- 40 a year, two in each hand exoskeleton: one for the little finger, one for the thumb.
- Job: a swinging link that guides a finger's linkage from a fixed lug, and ends the knuckle's travel by landing on fixed stops.
- Datum: the fixed pin at 0. The moving pin is at 20 mm. Both are M2.
- At 0: a lug 6.6 mm wide, with a radius of up to 3.4 mm round the pin. On the thumb, blends of 1.1 mm radius join it to the stop faces, and end 4.2 mm from the pin.
- At 20 mm: the eye of another link, 6.6 mm wide and 6 mm across, which must swing freely. Its bar is 3.5 mm deep, and folds back to about 35° from the line between the pins.
- Stop faces lie 2.8 mm to either side of the line between the pins. The shortest reaches only 7 mm from the fixed pin.
- Worst load: 0.8 N m about the fixed pin, against a stop, with the actuator stalled.

This link needs a fork at both ends and something solid between them to hit the stops. I make it 10.4 mm wide throughout, with a 7 mm gap at each end: 0.2 mm of play beside each neighbour, and cheeks of 1.7 mm.

The shortest stop ends 7 mm from the fixed pin, so the web has to start before that. I start it at 4.4 mm, which still clears the 3.4 mm lug by 1 mm, but the blends at the stop faces by only 0.2 mm. At the other end the gap is 7.4 mm deep, so that the other link's bar passes the web's corner by about 0.1 mm when it folds back, leaving a web 8.2 mm long. The body is 5.6 mm deep, so its faces meet the stops 2.8 mm off the pin line.

With 0.8 N m landing about 6 mm out, the fixed pin takes some 95 N. The cheeks at the web's root then see 95 x 4.4 = 420 N mm, or about 24 MPa, roughly half of what the resin stands. It is printed on edge, and both holes are drilled in line.

The part in FreeCAD (millimetres):

```python
"""Short rocker, along X from the fixed pin at the origin to the moving pin: two cheeks, and a web that lands on the knuckle's stops."""

import math
import FreeCAD as App
import Part
from FreeCAD import Vector

LEAD_IN = 0.3
PLAY = 0.2  # at each side of a tongue in its fork
PIVOT_HOLE = 2.1
EYE_D = 6
BAR_W, FORK_W = 6.6, 10.4  # two layers of a knuckle, one inside the other
ROCKER_DEPTH = 5.6
ROCKER_FOOT_REACH = 4.4
ROCKER_REACH = 7.4
LINKS = {
    "Little": dict(DE=56, EF=45, FK=49, CG=20, GH=33, GE=44, FI=56, KJ=28, KL=35),
    "Ring": dict(DE=56, EF=56, FK=58, CG=25, GH=39, GE=45, FI=60, KJ=33, KL=40),
    "Middle": dict(DE=60, EF=61, FK=66, CG=25, GH=41, GE=47, FI=62, KJ=35, KL=41),
    "Index": dict(DE=55, EF=53, FK=60, CG=25, GH=36, GE=45, FI=59, KJ=32, KL=41),
    "Thumb": dict(DE=53, EF=52, FJ=48, CG=20, GH=23, GE=31, FI=32),
}


def bore(diameter, length):
    """A hole along Y with a lead-in at both mouths."""
    r, half = diameter / 2, length / 2
    points = [(0, -half - 1), (r + LEAD_IN, -half - 1), (r + LEAD_IN, -half), (r, LEAD_IN - half), (r, half - LEAD_IN),
              (r + LEAD_IN, half), (r + LEAD_IN, half + 1), (0, half + 1)]
    profile = Part.makePolygon([Vector(x, y, 0) for x, y in points + points[:1]])
    return Part.Face(profile).revolve(Vector(0, 0, 0), Vector(0, 1, 0), 360)


def slot(width, reach, eye=EYE_D):
    """The gap of a fork round a pin at the origin, running toward +X, flared at its mouth."""
    y, lip = width / 2, eye / 2
    r = 0.5
    bend = r * (1 - math.sqrt(0.5))
    # the flare is LEAD_IN wide at the lip and runs on past it at the same slope
    mouth = (-lip - 1, y + LEAD_IN + 0.5)
    throat = (2 * LEAD_IN - lip, y)
    start, end = Vector(reach - r, -y, 0), Vector(reach - r, y, 0)
    low, high = Vector(reach, r - y, 0), Vector(reach, y - r, 0)
    sides = Part.makePolygon([end, Vector(*throat, 0), Vector(*mouth, 0),
                              Vector(mouth[0], -mouth[1], 0), Vector(throat[0], -throat[1], 0), start])
    gap = Part.Wire(sides.Edges + [
        Part.Arc(start, Vector(reach - bend, bend - y, 0), low).toShape(),
        Part.LineSegment(low, high).toShape(),
        Part.Arc(high, Vector(reach - bend, y - bend, 0), end).toShape(),
    ])
    return Part.Face(gap)


WIDE_GAP = BAR_W + 2 * PLAY


def straight_bar(length, depth):
    """A link seen from the side: two eyes, and a bar between them."""
    eye, half, blend = EYE_D / 2, depth / 2, 3
    # centre of the blend between an eye and the bar
    cz = half + blend
    cx = math.sqrt((eye + blend) ** 2 - cz ** 2)
    tx, tz = cx * eye / (eye + blend), cz * eye / (eye + blend)
    angle = (math.atan2(-cz, -cx) - math.pi / 2) / 2
    mx, mz = cx + blend * math.cos(angle), cz + blend * math.sin(angle)

    def line(a, b):
        return Part.LineSegment(Vector(a[0], 0, a[1]), Vector(b[0], 0, b[1])).toShape()

    def arc(a, b, c):
        return Part.Arc(*[Vector(x, 0, z) for x, z in (a, b, c)]).toShape()

    side = Part.Wire([
        line((cx, half), (length - cx, half)),
        arc((length - cx, half), (length - mx, mz), (length - tx, tz)),
        arc((length - tx, tz), (length + eye, 0), (length - tx, -tz)),
        arc((length - tx, -tz), (length - mx, -mz), (length - cx, -half)),
        line((length - cx, -half), (cx, -half)),
        arc((cx, -half), (mx, -mz), (tx, -tz)),
        arc((tx, -tz), (-eye, 0), (tx, tz)),
        arc((tx, tz), (mx, mz), (cx, half)),
    ])
    return Part.Face(side)


def forked_link(length, side, width, first_slots=(), last_slots=()):
    """A link along X between two eyes, with their pins along Y."""
    link = side.translated(Vector(0, -width / 2, 0)).extrude(Vector(0, width, 0))
    tools = []
    for gap, reach in first_slots:
        tools.append(slot(gap, reach).translated(Vector(0, 0, -EYE_D)).extrude(Vector(0, 0, 2 * EYE_D)))
    for gap, reach in last_slots:
        tool = slot(gap, reach).translated(Vector(0, 0, -EYE_D)).extrude(Vector(0, 0, 2 * EYE_D))
        tool.rotate(Vector(0, 0, 0), Vector(0, 0, 1), 180)
        tool.translate(Vector(length, 0, 0))
        tools.append(tool)
    for x in (0, length):
        tools.append(bore(PIVOT_HOLE, width).translated(Vector(x, 0, 0)))
    for tool in tools:
        link = link.cut(tool)
    return link


digit = "Little"

length = LINKS[digit]["CG"]

result = forked_link(length, straight_bar(length, ROCKER_DEPTH), FORK_W, [(WIDE_GAP, ROCKER_FOOT_REACH)], [(WIDE_GAP, ROCKER_REACH)])
Part.show(result)
```
